- Joins a bought swivel caster to the upright steel arm that carries it, on an under-rack transport robot.
- Caster below: top plate 104 x 88 mm and 5 mm thick, with four 9 mm holes at 84 x 68 mm, centred on the swivel axis.
- Arm above: a 12.7 mm thick S235 plate standing on edge. It runs along the 104 mm direction, over the swivel axis, and ends 52 mm beyond it.
- Worst load: 2.2 kN upwards at the caster wheel, whose contact trails 24 mm from the swivel axis and can point any way.
- A worn caster must come off from below with one key.
- Indoor floor dirt. 1,600 a year.

The awkward load is the wheel swung sideways. 2.2 kN at 24 mm is 53 N m, and it tries to bend the pad about the thin arm in its middle. A flat S235 plate of 112 x 96 x 9.53 mm has a section modulus of 1,695 mm³ along the arm, so it sees 31 MPa and needs no ribs.

The thickness also serves the screws. The four holes at 84 x 68 mm are tapped M8 right through, so the caster is screwed on from below and no nut has to be held above. An M8 x 14 screw through the 5 mm caster plate finds 9 mm of thread, a little more than its diameter.

The blank is laser-cut with 8 mm corners and welded to the arm, which is also S235. The threads are cut after welding, so heat and spatter cannot spoil them.

The model, in CadQuery:

```python
"""Caster pad."""

import cadquery as cq

T10 = 9.53
CASTER_HOLES = (84, 68)
PAD = (112, 96)

pad = (
    cq.Workplane("XY")
    .rect(*PAD)
    .extrude(T10)
    .edges("|Z")
    .fillet(8)
    .faces(">Z")
    .workplane(origin=(0, 0, T10))
    .rarray(*CASTER_HOLES, 2, 2)
    .hole(8)
)

result = pad
```
